The buckle of a skate's ankle strap must swing freely on the plastic heel cup, so that the strap finds its own line over the instep. Design the fastener it swings on.

Start from the cup's inner face, which lies against the ankle. The cup is 4.5 mm thick here and has a 5.7 mm hole. Below the hole's centre the inner face curves in toward the ankle, at a radius of 60 mm. The buckle's steel frame lies on the outside, 1 mm thick, with a 4.2 mm hole. The strap runs straight over this joint, its underside 1.4 mm above the frame, so the outer end must stay low. The joint should never clamp the plastic, whatever force the setting tool uses.

In a kick the strap can pull sideways with 66 N. Sweat and rain reach it. One a skate, 200,000 a year.

A plain rivet would squeeze the plastic and lock the buckle. I put a shoulder on it: a collar 5.5 mm in diameter and 5 mm long, against 4.5 mm of cup. The setting tool closes the steel frame on to the collar's end. On a flat wall a 4.7 mm collar would do, with 0.2 mm of end play. But this wall curves in by 5.5² / (2 × 60) = 0.25 mm at the head's lower rim, so with that collar the rim would press about 0.05 mm into the cup and drag as the buckle swings. The 5 mm collar leaves 0.25 mm of play at that rim. Rivet and frame then turn together in the 5.7 mm hole.

Beyond the collar a 4 mm shank passes the frame. Its end is hollow, 2.8 mm inside, and rolls over to 6 mm across. The roll stands only 0.7 mm above the frame, which keeps it clear of the strap at 1.4 mm. At the hollow section 66 N gives about 10 MPa.

The head is 11 mm across and 1.2 mm high, a smooth dome on the ankle's side. Its width spreads any outward pull over the soft plastic.

It is cold headed in C10C, which is soft enough to roll over without cracking, and zinc plated against sweat.

The model, in CadQuery:

```python
"""Buckle rivet."""

import math

import cadquery as cq

RIVET_D = 4
CUP_WALL = 2.5
BOSS_H = 2
COLLAR_D = 5.5
COLLAR_HEAD = 11
COLLAR_PLAY = 0.5  # the wall's curve takes up 0.25 of it at the head's lower rim
BUCKLE_T = 1


def make_rivet(grip, d=RIVET_D, head=None):
    """Semi-tubular, as set: the head sits on z = 0, the end is rolled over below the grip."""
    r, bore, roll, rim, k = d / 2, 0.35 * d, 0.75 * d, (head or 2 * d - 1) / 2, 0.3 * d
    half = (roll - bore) / 2
    roll_r = half + 0.01
    roll_h = roll_r - math.sqrt(roll_r**2 - half**2)
    crown = k - k / 4
    dome_r = (rim**2 + crown**2) / (2 * crown)
    dome_z = k - dome_r + math.sqrt(dome_r**2 - (rim / 2) ** 2)
    return (
        cq.Workplane("XZ")
        .moveTo(rim, k / 4)
        .lineTo(rim, 0)
        .lineTo(r, 0)
        .lineTo(r, -grip)
        .lineTo(roll, -grip)
        .threePointArc(((roll + bore) / 2, -grip - roll_h), (bore, -grip))
        .lineTo(bore, 0.5 - grip)
        .lineTo(0, 1.2 - grip)
        .lineTo(0, k)
        .threePointArc((rim / 2, dome_z), (rim, k / 4))
        .close()
        .revolve(360, (0, 0), (0, 1))
    )


COLLAR_L = CUP_WALL + BOSS_H + COLLAR_PLAY
collar = COLLAR_L

result = make_rivet(collar + BUCKLE_T, head=COLLAR_HEAD).union(
    cq.Workplane("XY").circle(COLLAR_D / 2).extrude(-collar)
)
```
